Needed: the base on which a stacker's corner post and the lift cylinder beside it both stand. Twelve a year.

Datum is the post's axis, with y pointing towards the cylinder.

- The post is a 120 mm square steel tube, upright at y = 0. It brings 5 kN down and a tipping moment of 1.9 kN m along y.
- The cylinder's rod stands at y = 220 on a spherical seat of 55 mm diameter and presses down with up to 20 kN. A steel ring of 90 mm outside diameter round the seat must be fixed to the base.
- Below is a level concrete floor, which may be drilled.
- Oil may drip on it.

Both loads go straight into concrete, so one flat plate does the job and also fixes the distance between post and cylinder. It is laser cut from 20 mm S235, 300 × 500 mm, with the anchor holes in the same cut.

The plate runs from y = -220 to 280, so it reaches 15 mm past the ring and leaves room for its weld. Through 20 mm of steel, at 45°, the seat's load spreads from 55 to 95 mm diameter: 20 kN / 7,090 mm² = 2.8 MPa on the concrete, instead of 8.4 MPa under the bare seat.

Four 24 mm holes take M20 anchors, 240 mm apart across and 440 mm along y. The tipping moment pulls 1.9 / 0.44 = 4.3 kN on a pair. All four lie beyond the post's faces and the ring, where a drill and a spanner can reach them. The corners are rounded to 15 mm.

CAD program (FreeCAD, mm):

```python
"""Foot. Carries a post and a lift cylinder's rod."""

import FreeCAD as App
import Part
from FreeCAD import Vector

BOTH = (1, -1)
CLEAR = {5: 5.5, 6: 6.6, 8: 9, 10: 11, 12: 13.5, 16: 17.5, 20: 24}


def corners(dx, dy):
    return [(i * dx, j * dy) for i in BOTH for j in BOTH]


FOOT, FOOT_SHIFT = (300, 500, 20), 30
ANCHORS = [(x, y + FOOT_SHIFT) for x, y in corners(120, 220)]  # M20 floor anchors

length, width, thickness = FOOT
piece = Part.makeBox(length, width, thickness, Vector(-length / 2, FOOT_SHIFT - width / 2, -thickness / 2))
piece = piece.makeFillet(15, [e for e in piece.Edges if e.BoundBox.ZLength > thickness / 2])
piece = piece.cut([Part.makeCylinder(CLEAR[20] / 2, thickness + 2, Vector(x, y, -thickness / 2 - 1)) for x, y in ANCHORS])

result = piece
Part.show(result)
```
